When the water tank of a floor robot is pushed home, its valve must plug into a fixed pump by itself, and come free again when the tank is pulled out, every few days for years. With zero at the pump's face and all on one axis, the pump's spout is 4 mm across and 4 mm long; the valve's stub, also 4 mm across with a nose tapering to 2.8 mm, ends 4.7 mm from the pump, and a wall between them, about 9 to 11 mm out, has an 8.6 mm slot open at the top. The tank can sit 0.6 mm off line, the joint must hold water and a suction of at least 3 kPa, this part must stay with the pump, and 50,000 are used a year.

A soft sleeve can seal on both spouts, forgive the tank's play and need no separate O-rings. I press it in silicone, which stays elastic in water.

The bore is 3.5 mm, so each 4 mm spout stretches it by 0.5 mm and seals over about 4 mm of length. At the valve's end the mouth widens to 5.6 mm. The 2.8 mm nose then finds its way in up to 1.4 mm off line, over twice the tank's play.

The outside is 8 mm, which passes the slot. That leaves a 2.25 mm wall, far too thick to collapse under a few kilopascals.

Pulling the tank drags on the sleeve. A collar 12 mm across, from 6.5 to 8.3 mm, is wider than the slot and meets the wall after about half a millimetre, so the sleeve stays on the pump. The slot's open top lets pump and sleeve be lowered in together.

The model, in CadQuery:

```python
"""Water coupling."""

import cadquery as cq

COLLAR = 8.3  # of the water coupling; it stays behind the bay's wall when the tank is pulled


def turned(*profile):
    """A profile (r, z), revolved about z."""
    return cq.Workplane("XZ").polyline(profile).close().revolve(360, (0, 0, 0), (0, 1, 0))


coupling = turned((1.75, 0), (4, 0), (4, COLLAR - 1.8), (6, COLLAR - 1.8), (6, COLLAR), (4, COLLAR), (4, 11), (2.8, 11), (1.75, 9.5))

result = coupling
```
